The key side of a toddler's infrared remote. Datum: x middle, z from the large keys' centres, y from the seam toward the face; mm.

- Large keys: 23 diameter at (±32.5, 0). Small keys: 11 at (±33.5, 23). Flanges seat at y 10.5, travel 0.8.
- Switch knob: 9 diameter at (0, 25), sliding ±2.5 sideways.
- Circuit board: front face at y 4, screws at (±41, 14).
- Back shell: 1.8 mm wall, screws at (±44, -12.5) and (±37, 34.5).
- Lamp window: on the seam, pointing up; 6.6 body, 9 flange between z 39 and 40.2. A knock must not drive it in.
- 850 mm drops, 90 N pull, small hands.
- 100,000 a year.

Keys, board and back all go in from the seam, so one ABS moulding that opens along y can hold them.

The walls are 1.8 mm. Round each key the face thickens inward to the seat at y 10.5. The key holes have 0.2 mm of play all round and guide the keys over about 2.2 mm, below a ring sunk 0.8 mm into the face. The switch knob's slot is 14.4 mm long, which leaves 0.2 mm at each end of the travel. At 14 mm, just the knob and its travel, a board that sits 0.15 mm to one side would stop the knob short.

Bosses 5.2 mm across take 2.6 mm tapping screws from the back shell and the board. A lip 1.2 mm high enters the back shell and keeps the seam in line when the remote lands on an edge. At the window the lip has a straight gap 7 mm wide, through which the 6.6 mm body drops in. If only the window's round hole cut the lip, the gap would close in to 6.4 mm at the lip's edge, too narrow for the body, and leave an undercut of 0.2 mm a side in the mould.

Under the top wall a ledge 1.6 mm thick lies 0.1 mm below the window's flange. The cement takes a blow on the window first; if it cracks, the flange lands on this ledge after 0.1 mm. Four grooves on each flank give small fingers a hold.

CAD program (build123d, mm):

```python
"""Remote front. The brief's datum lies at x 0, y 67.5, z 72 here; the axes point the same way."""

import functools
import math
from build123d import *

REAR = 1
SIDES = (-1, 1)
THIN = 1.6
DRAFT, BOSS_DRAFT = 1, 0.6
PLAY, GLUE = 0.2, 0.1
RECESS = 0.8
SCREW_L = 8
PILOT = 2.15
BOSS = 5.2
CHEVRON_DIP = 2.5
SLIDER_TRAVEL = 2.5


def polar(at, length, angle):
    return (at[0] + length * math.cos(math.radians(angle)), at[1] + length * math.sin(math.radians(angle)))


def bearing(a, b):
    return math.degrees(math.atan2(b[1] - a[1], b[0] - a[0]))


REMOTE_BACK, REMOTE_SEAM, REMOTE_FACE, REMOTE_WALL = 53, 67.5, 81, 1.8
LOBE = ((9, 54, 9), (55.5, 48.5, 13), (52.5, 86, 50), (45.5, 114.5, 13), (20, 113, 11))
WAIST = ((17, 56, 7), (30, 109, 7), (0, 116, 50))
SHIELD = ((8.5, 58.5, 3.5), (9.5, 80, 30), (15.5, 94, 20), (16, 109.5, 3.5), (0, 113, 40))
LOBE_EDGE, WAIST_EDGE, WAIST_SUNK, BACK_EDGE = 7, 4, 3, 5
RED_KEY, WHITE_KEY = (32.5, 72, 23), (33.5, 95, 11)  # x, z, diameter
KEY_SEAT_Y = 78
MODE_Z, MODE_D = 97, 9
ARROWS, GRIPS, GRIP_X, GRIP_LEAN = (86, 78.5, 71), (76, 81, 86, 91), 54.35, 0.125
REMOTE_SCREWS = ((44, 59.5), (37, 106.5))
REMOTE_BOARD_Y = 71.5
REMOTE_BOARD_SCREW = (41, 86)
EMITTER_D = 6.6
EMITTER_Z = 112.2
EMITTER_FLANGE, LEDGE_CHEEK = 1.2, 1.2  # the window's flange, and the side walls of the ledge under it
SCOOP_W, SCOOP_Z, SCOOP_R, KEY_RING = 25, 73, (36, 39.5), 1.1  # the scoop in the shield's top edge: width, centre, radii


def both(half):
    """A whole outline from its right half."""
    return [*half, *((-p[0], *p[1:]) for p in reversed(half) if p[0])]


def pairs(places):
    return [(side * u, v) for u, v in places for side in SIDES]


def outline(points, grow=0.0):
    """A face through corners (u, v) or (u, v, radius), grown all round."""
    if sum(a[0] * b[1] - a[1] * b[0] for a, b in zip(points, [*points[1:], points[0]])) < 0:
        points = points[::-1]
    corners = []
    for k, p in enumerate(points):
        at = Vector(*p[:2])
        a, b = (at - Vector(*points[k - 1][:2])).normalized(), (Vector(*points[(k + 1) % len(points)][:2]) - at).normalized()
        turn = math.atan2(a.cross(b).Z, a.dot(b))
        out = Vector(a.Y + b.Y, -a.X - b.X).normalized()
        at += out * (grow / math.cos(turn / 2))
        r = max(p[2] + math.copysign(1, turn) * grow, 0) if len(p) > 2 else 0
        reach = r * math.tan(abs(turn) / 2)
        corners.append((at - a * reach, at - out * math.copysign(r / math.cos(turn / 2) - r, turn), at + b * reach) if r else (at,))
    edges = []
    for before, corner in zip([corners[-1], *corners], corners):
        edges.append(Edge.make_line(before[-1], corner[0]))
        if len(corner) > 1:
            edges.append(Edge.make_three_point_arc(*corner))
    return Face(Wire(edges))


def belt(circles):
    """The face within a band drawn round circles (u, v, r), counter-clockwise."""
    ways = [bearing(a, b) - math.degrees(math.acos((a[2] - b[2]) / math.dist(a[:2], b[:2]))) for a, b in zip(circles, [*circles[1:], circles[0]])]
    edges = []
    for k, (c, after) in enumerate(zip(circles, [*circles[1:], circles[0]])):
        sweep = (ways[k] - ways[k - 1]) % 360
        edges.append(Edge.make_three_point_arc(*(polar(c, c[2], ways[k] - sweep * f) for f in (1, 0.5, 0))))
        edges.append(Edge.make_line(polar(c, c[2], ways[k]), polar(after, after[2], ways[k])))
    return Face(Wire(edges))


def slot(u, v, length, width, angle=0):
    return belt([(*polar((u, v), way * (length - width) / 2, angle), width / 2) for way in SIDES])


def stood(body, axis, start, end):
    """A body drawn on XY, stood on the plane at start so that it rises toward end. Across X lie (y, z), across Y (x, z)."""
    way = -1 if axis == "Y" else 1
    plane = {"X": Plane.YZ, "Y": Plane.XZ, "Z": Plane.XY}[axis].offset(way * start)
    return plane * (body if (end - start) * way > 0 else body.mirror(Plane.XY))


def prism(face, axis, start, end, draft=0):
    """The face extruded from start to end, narrowing by the draft."""
    rise = Vector(0, 0, abs(end - start))
    return stood(Solid.extrude_taper(face, rise, draft) if draft else Solid.extrude(face, rise), axis, start, end)


def pin(axis, at, start, end, d, draft=0):
    """A round post or hole, d across at start, widening by the draft."""
    length = abs(end - start)
    body = Solid.make_cone(d / 2, d / 2 + length * math.tan(math.radians(draft)), length) if draft else Solid.make_cylinder(d / 2, length)
    return stood(body.rotate(Axis.Z, 37).translate((*at, 0)), axis, start, end)


def brick(xs, ys, zs):
    return Solid.make_box(*(abs(b - a) for a, b in (xs, ys, zs)), Plane((min(xs), min(ys), min(zs))))


def turned(profile, grow=0.0, start=-90, angle=360):
    """Corners (r, z) or (r, z, radius) revolved about Z."""
    return Solid.revolve(Plane.XZ * outline(profile, grow), angle, Axis.Z).rotate(Axis.Z, start)


def twins(*bodies):
    return [twin for body in bodies for twin in (body, body.mirror(Plane.YZ))]


def pilot(axis, at, start, way, depth=SCREW_L - 0.5):
    return pin(axis, at, start, start + way * depth, PILOT, -BOSS_DRAFT)


def flipped(points):
    return [(-p[0], *p[1:]) for p in points]


def chevron(z, half_width, height):
    return outline(both([(0, z - height - CHEVRON_DIP), (half_width - 0.7, z - height), (half_width, z), (0, z - CHEVRON_DIP)]))


def slider_slot(z, d, grow=0.0):
    return slot(0, z, d + 2 * (SLIDER_TRAVEL + PLAY + grow), d + 2 * (PLAY + grow))


def pillow(points, face_y, edge, inset=0.0):
    """A lobe from the remote's seam to a face with a round edge; with an inset, the room in it."""
    way = math.copysign(1, face_y - REMOTE_SEAM)
    with BuildPart() as part:
        add(prism(outline(points, -inset), "Y", REMOTE_SEAM - way * inset / 2, face_y - way * inset, 2))
        if edge > inset:
            fillet(part.faces().sort_by(Axis.Y)[-1 if way > 0 else 0].edges(), edge - inset)
    return part.part


def remote_body(side, inset=0.0):
    if side == REAR:
        bodies = [pillow(both(WAIST), REMOTE_FACE - WAIST_SUNK, WAIST_EDGE, inset), *twins(pillow(LOBE, REMOTE_FACE, LOBE_EDGE, inset)),
                  pillow(both(SHIELD), REMOTE_FACE, 2, inset)]
    else:
        bodies = [pillow(both(WAIST), REMOTE_BACK, BACK_EDGE - 1, inset), *twins(pillow(LOBE, REMOTE_BACK, BACK_EDGE, inset))]
    with BuildPart() as part:
        for body in bodies:
            add(body)
        if side == REAR:
            add(scoop(inset), mode=Mode.SUBTRACT)
    return part.part


def remote_lip(inset, start, end):
    with BuildPart() as part:
        add([prism(outline(points, -inset), "Y", start, end) for points in (both(WAIST), LOBE, flipped(LOBE))])
    return part.part


def emitter_seat(grow=0.0):
    return pin("Z", (0, REMOTE_SEAM), 108, 120, EMITTER_D + 2 * grow)


def emitter_ledge(side):
    """A channel under the top wall. It catches the window's flange if the cement cracks, so that a knock cannot drive the window in."""
    x, z, top = EMITTER_D / 2 + EMITTER_FLANGE + PLAY, EMITTER_Z - EMITTER_FLANGE - GLUE, EMITTER_Z + REMOTE_WALL
    channel = outline(both([(x, z, 0.4), (x, top), (x + LEDGE_CHEEK, top), (x + LEDGE_CHEEK, z - THIN, 1)]))
    return prism(channel, "Y", REMOTE_SEAM + side * GLUE, REMOTE_FACE if side == REAR else REMOTE_BACK, -BOSS_DRAFT)


def scoop(grow=0.0):
    """It slopes from the shield's face down to the waist."""
    (inner, outer), floor = SCOOP_R, REMOTE_FACE - WAIST_SUNK - grow
    cone = turned([(inner - grow, REMOTE_FACE + 2), (inner - grow, REMOTE_FACE - grow), (outer - grow / 2, floor), (outer + 8, floor),
                   (outer + 8, REMOTE_FACE + 2)], start=-150, angle=120)
    return Plane((0, 0, SCOOP_Z), x_dir=(1, 0, 0), z_dir=(0, 1, 0)) * cone & brick((-SCOOP_W / 2 - grow, SCOOP_W / 2 + grow), (70, 90), (100, 130))


def grips(side):
    return twins(*(pin("Y", (GRIP_X - (z - GRIPS[0]) * GRIP_LEAN, z), REMOTE_SEAM - side * 2, REMOTE_SEAM + side * 14, 2.9, DRAFT) for z in GRIPS))


def lip_gaps(grow=0.0):
    """The lip stops short of the grips."""
    return twins(brick((45, 60), (REMOTE_SEAM - 3, REMOTE_SEAM + 3), (GRIPS[0] - 3 - grow, GRIPS[-1] + 3 + grow)))


def window_gap():
    """A straight gap in the lip, through which the window drops in from the seam."""
    x = EMITTER_D / 2 + PLAY
    return brick((-x, x), (REMOTE_SEAM - 3, REMOTE_SEAM + 3), (108, 120))


KEYS = [(side * x, z, d) for x, z, d in (RED_KEY, WHITE_KEY) for side in SIDES]


def key_holes(grow=0.0):
    return [pin("Y", (x, z), KEY_SEAT_Y - 1, 90, d + 2 * (PLAY + grow))
            for x, z, d in KEYS] + [prism(slider_slot(MODE_Z, MODE_D, grow), "Y", KEY_SEAT_Y - 1, 90)]


@functools.cache
def make_remote_front():
    with BuildPart() as room:
        add(remote_body(REAR, REMOTE_WALL))
        add([pin("Y", (x, z), KEY_SEAT_Y, 80, d + 3) for x, z, d in KEYS] + [prism(slider_slot(MODE_Z, MODE_D, 1.3), "Y", KEY_SEAT_Y, 80)],
            mode=Mode.SUBTRACT)
        add([pin("Y", at, REMOTE_SEAM, 80, BOSS, BOSS_DRAFT) for at in pairs(REMOTE_SCREWS)]
            + [pin("Y", at, REMOTE_BOARD_Y, 80, BOSS, BOSS_DRAFT) for at in pairs([REMOTE_BOARD_SCREW])], mode=Mode.SUBTRACT)
        add(emitter_ledge(REAR), mode=Mode.SUBTRACT)
    with BuildPart() as shell:
        add(remote_body(REAR))
        add(remote_lip(0.95, REMOTE_SEAM, REMOTE_SEAM - 1.2) - [*lip_gaps(PLAY), window_gap()])
        add(room.part, mode=Mode.SUBTRACT)
        add(remote_lip(REMOTE_WALL + 0.02, REMOTE_SEAM, REMOTE_SEAM - 2), mode=Mode.SUBTRACT)
        add([*key_holes(), emitter_seat(GLUE), *grips(REAR)], mode=Mode.SUBTRACT)
        add([pin("Y", (x, z), REMOTE_FACE - RECESS, REMOTE_FACE + 1, d + PLAY, math.degrees(math.atan(KEY_RING / RECESS))) for x, z, d in KEYS],
            mode=Mode.SUBTRACT)
        add([prism(chevron(z, 5, 3.5), "Y", REMOTE_FACE - RECESS, 82) for z in ARROWS]
            + [prism(slider_slot(MODE_Z, MODE_D, 1.2), "Y", REMOTE_FACE - RECESS, 82)], mode=Mode.SUBTRACT)
        add([pilot("Y", at, REMOTE_SEAM, 1, 9) for at in pairs(REMOTE_SCREWS)]
            + [pilot("Y", at, REMOTE_BOARD_Y, 1, 7.2) for at in pairs([REMOTE_BOARD_SCREW])], mode=Mode.SUBTRACT)
    return shell.part


result = make_remote_front()
```
